Closes the open end of a hollow ASA float for good. The float lies in a pool robot's handle.

Heights are from the handle's pivot, y from the robot's middle plane; mm.
- Float's rim at y 71: wall 2.5 thick. Outline from half width 16.5 at height 182.2 (radius 8), to 73.6 at 236.8 (radius 13), to a crown aimed at height 277.4 (radius 98).
- Two ribs in the handle stop the float at y 68.45, 38 either side of the middle.
- The housing's end wall has a notch, inner face y 62 at the middle and, as the wall is crowned, y 63.6 at 32 to either side, open at the top: half width 22.6 at height 231.4, 32 at height 255.5. The cap should fill it, so that fingers on the grip find no hole.
- Pressure: 0.5 bar from outside, and no leak over years.
- Sun and chlorinated water.

Yearly need: 60,000.

The joint can never be opened, so I weld it, and that settles the material: ASA on ASA. A spigot 3 mm high stands just inside the float's wall with 0.1 mm to spare. It centres the cap while the rims are joined.

The plate is 2.4 mm thick and ends at y 68.6, 0.15 mm short of the handle's stop ribs. As a clamped strip 76 mm wide it would see 0.05 × 76² / (2 × 2.4²) = 25 MPa at 0.5 bar, which ASA bears.

A raised tab fills the housing's notch. It is 44 mm wide at its foot and 62 mm higher up, and reaches y 62.5: 0.5 mm behind the end wall's face at the middle, and up to 1 mm proud of it at the sides. Solid, it would sink and draw the plate out of flat, so it is hollow from the float's side with side walls of 2.5 to 2.7 mm and a face of 2.2 mm. The box shape also stiffens the middle of the plate.

CAD program (FreeCAD, mm):

```python
"""Float cap, drawn lying: Y is the height above the handle's pivot, and Z is the distance from the robot's middle plane (the brief's y)."""

import math
import FreeCAD as App
import Part
from FreeCAD import Vector

DRAFT = 0.6
SLOPE = math.tan(math.radians(DRAFT))
GRIP_HALF = 62
FLOAT_BODY_HALF = [(16.5, 182.2, 8), (73.6, 236.8, 13), (0, 277.4, 98)]
FLOAT_IN, FLOAT_WALL = 71, 2.5  # the wall bears 5 m of water
FLOAT_TAB = [(-22, 232, 6), (22, 232, 6), (31, 255, 2), (0, 263, 60), (-31, 255, 2)]


def mirrored(half):
    """The whole outline from its half at u >= 0."""
    return half + [(-u, v, r) for u, v, r in half[::-1] if u]


def outline(corners, z=0, grow=0):
    """A closed wire at height z through rounded corners, moved outward by grow."""
    points = [Vector(u, v, z) for u, v, _ in corners]
    hand = math.copysign(1, sum(a.x * b.y - a.y * b.x for a, b in zip(points, points[1:] + points[:1])))
    bends = []
    for k, point in enumerate(points):
        come = (point - points[k - 1]).normalize()
        go = (points[(k + 1) % len(points)] - point).normalize()
        turn = math.atan2(come.cross(go).z, come.dot(go))
        corner = point + (come + go).cross(Vector(0, 0, hand)) * (grow / (1 + come.dot(go)))
        r = max(corners[k][2] + grow * math.copysign(1, turn * hand), 0.3)
        run = r * math.tan(abs(turn) / 2)
        middle = corner + (go - come).normalize() * (r / math.cos(turn / 2) - r)
        bends.append((corner - come * run, middle, corner + go * run))
    edges = []
    for (start, middle, end), following in zip(bends, bends[1:] + bends[:1]):
        if (end - start).Length > 1e-6:
            edges.append(Part.Arc(start, middle, end).toShape())
        if (following[0] - end).Length > 1e-6:
            edges.append(Part.LineSegment(end, following[0]).toShape())
    return Part.Wire(edges)


def tiers(corners, *levels):
    """A solid through the outline at each (height, grow)."""
    return Part.makeLoft([outline(corners, z, grow) for z, grow in levels], True, True)


def drafted(corners, z0, z1, grow=0, slope=SLOPE):
    """The outline at z0, narrowing toward z1 by the draft."""
    return tiers(corners, (z0, grow), (z1, grow - abs(z1 - z0) * slope))


edge, back = mirrored(FLOAT_BODY_HALF), FLOAT_IN - 2.4
cap = drafted(edge, FLOAT_IN, back)
cap = cap.fuse(drafted(edge, FLOAT_IN, FLOAT_IN + 3, -FLOAT_WALL - 0.1)).removeSplitter()  # spigot for the weld
cap = cap.cut(drafted(edge, FLOAT_IN + 3, FLOAT_IN, -FLOAT_WALL - 1.7))
cap = cap.fuse(drafted(FLOAT_TAB, back, GRIP_HALF + 0.5, slope=0.1)).removeSplitter()
cap = cap.cut(drafted(FLOAT_TAB, FLOAT_IN, GRIP_HALF + 2.7, -2.6, 0.05))

result = cap.removeSplitter()
Part.show(result)
```
